Four legs carry a 22 kg drone and are its only landing springs. Each starts in a horizontal socket under the hull, 36 mm deep and up to 24 × 11 mm inside, where a removable 5 mm pin crosses it 24 mm behind the mouth. It ends pointing straight down in a seat on the skid, 248 mm outward and 326 mm below the centre of the socket's mouth. The space between the legs should stay open for the payload. A landing at 1 m/s, with the rotors still carrying the weight, must leave no lasting bend, even when two legs take it all. 480 a year, outdoors.

A leg that must absorb energy should be flexible and strong, not stiff. I choose flat oval tube, 22 × 10 mm with a 2 mm wall, bending across its thin side. It gives about 16 N/mm, so four legs see √(5.5 × 16,000) ≈ 300 N each, and 300 × 248 / 260 mm³ ≈ 285 MPa at the socket's mouth. A round tube of the same wall and mass would reach about 320 MPa.

When two legs take everything, the stress is about 400 MPa. That calls for 7075-T6, with 455 MPa of yield, and leaves little in reserve, so this case needs a drop test.

7075 in T6 hardly bends cold. The tube is bent freshly quenched, then aged. There are two bends: 26° at 60 mm radius just outside the socket, then 64° at 330 mm, which sweeps wide of the payload.

The pin's hole is 5.6 mm and sits 0.25 mm outboard of the pin. The pin bears on its inner side and keeps the leg against the socket's end.

The part in CadQuery (millimetres):

```python
"""Leg. The origin lies on the drone's middle plane at the height of its arms, 397 above the ground; y points outward and z up. The socket's mouth is centred on (0, 102, -49)."""

import math
import cadquery as cq

ARM_Z = 397
LEG_W = 22
LEG_T = 10
LEG_WALL = 2
LEG_CORNER = 4
LEG_START, LEG_Z, LEG_HOLE, LEG_HOLE_Y = 66, -49, 5.6, 78.25  # the pin bears on the hole's inner side
LEG_PATH = [(54, 26, 60), (20, 64, 330)]  # a straight, then a bend's angle and radius
TEE_D = 22


def polar(r, angle):
    return r * math.cos(math.radians(angle)), r * math.sin(math.radians(angle))


def leg_line():
    """The leg's centre line as (y, z): for each bend its start and end."""
    at, heading, line = cq.Vector(LEG_START, LEG_Z), 0, []
    for straight, angle, radius in LEG_PATH:
        start = at + cq.Vector(polar(straight, heading))
        end = start + cq.Vector(polar(2 * radius * math.sin(math.radians(angle / 2)), heading - angle / 2))
        line.append(((start.x, start.y), (end.x, end.y)))
        at, heading = end, heading - angle
    return line


SKID_Y, SKID_Z = leg_line()[-1][1][0], TEE_D / 2 - ARM_Z
LEG_END_Z = SKID_Z + TEE_D / 2

path = cq.Workplane("YZ").moveTo(LEG_START, LEG_Z)
for start, end in leg_line():
    path = path.lineTo(*start).tangentArcPoint(end, relative=False)
path = path.lineTo(SKID_Y, LEG_END_Z).wire()


def leg_sweep(inset):
    section = (
        cq.Sketch()
        .rect(LEG_T - 2 * inset, LEG_W - 2 * inset)
        .vertices()
        .fillet(LEG_CORNER - inset)
    )
    return cq.Workplane("ZX", origin=(0, LEG_START, LEG_Z)).placeSketch(section).sweep(path)


hole = (
    cq.Workplane("YZ", origin=(0, LEG_HOLE_Y, LEG_Z))
    .circle(LEG_HOLE / 2)
    .extrude(LEG_W, both=True)
)

leg = leg_sweep(0).cut(leg_sweep(LEG_WALL)).cut(hole)

result = leg
```
